This part joins a robot's shoulder to its chest frame, and four are needed a year, one for each shoulder. The datum is the shoulder's swing axis where it meets the part's outer face: there a round joint housing seats with a 70 mm pilot, 2 mm long, and six M4 screws on a 78 mm circle, two of them at the height of the axis, one in front and one behind, while the motor behind it, 63 mm across, reaches through into the chest. The frame offers a front and a back plate with inner faces 60 mm apart, centred on the axis and covering heights from 88 to 46 mm below it, each with two M5 screws that enter 5 mm behind the outer face at 80 and 54 mm below the axis; the stretched arm brings 22 N m of bending and up to 54 N m of torque.

Load comes in round a circle and leaves through two flat plates below, so the part is a ring on a square leg, milled in one piece from 6061.

The ring is 90 mm outside and 70 mm inside. It leaves 4 mm of metal outside the M4 threads, and the bore both centres the joint and lets the motor through. A small lead at its mouth helps the heavy joint in.

The leg is 60 mm wide to fill the gap between the plates, and reaches down 88 mm, as far as both plates do. The thickness is 10 mm throughout: the M5 threads enter through the edges, and this leaves 2.5 mm on either side of them. Bending the leg with 22 N m over 60 x 10² / 6 = 1,000 mm³ gives 22 MPa, far below the alloy's yield.

Front and back are alike, so turned half round the same part serves the other shoulder. Inside corners have a 6 mm radius for the cutter.

The part in OpenSCAD (millimetres):

```openscad
// Chest side. Built about the shoulder's pitch axis, with its outer face on x = 0.

$fn = 192;

SHOULDER_Z = 308;
PLATE_Y = 30;
SIDE_T = 10;
SOCKET_D = 88;
SOCKET_PCD = 78;
SOCKET_PILOT = 70;
SOCKET_LEAD = 0.4;
M5_PITCH = 0.8;
WING_Z = [220, 262];

low = WING_Z[0] - SHOULDER_Z;
eps = 0.01;

// A hole down from z = 0.
module bore(d, depth) {
    translate([0, 0, -depth])
        cylinder(d = d, h = depth + eps);
}

// A blind thread, with its tap drill running on below it.
module tap(m, pitch, depth) {
    bore(m, depth);
    bore(m - pitch, depth + 1.6 * pitch);
}

// Rounds the inside corners of a sketch, as the cutter leaves them.
module blend(radius) {
    offset(r = -radius) offset(delta = radius) children();
}

// The plate's face, with y and z as its axes.
module shape() {
    difference() {
        blend(6) {
            circle(SOCKET_D / 2 + 1);
            translate([-PLATE_Y, low])
                square([2 * PLATE_Y, -low]);
        }
        circle(d = SOCKET_PILOT);
        for (a = [30 : 60 : 330])
            rotate(a + 90)
                translate([SOCKET_PCD / 2, 0])
                    circle(d = 4);
    }
}

difference() {
    rotate([90, 0, 90])
        translate([0, 0, -SIDE_T])
            linear_extrude(height = SIDE_T)
                shape();

    // Lead into the socket's pilot bore.
    rotate([90, 0, 90])
        translate([0, 0, -SOCKET_LEAD - eps])
            cylinder(r1 = SOCKET_PILOT / 2 - eps,
                     r2 = SOCKET_PILOT / 2 + SOCKET_LEAD + eps,
                     h = SOCKET_LEAD + 2 * eps);

    // Wing screws, in from both edges.
    for (side = [1, -1], z = [WING_Z[0] + 8, WING_Z[1] - 8])
        translate([-SIDE_T / 2, side * PLATE_Y, z - SHOULDER_Z])
            rotate([-90 * side, 0, 0])
                tap(5, M5_PITCH, 9.3);
}
```
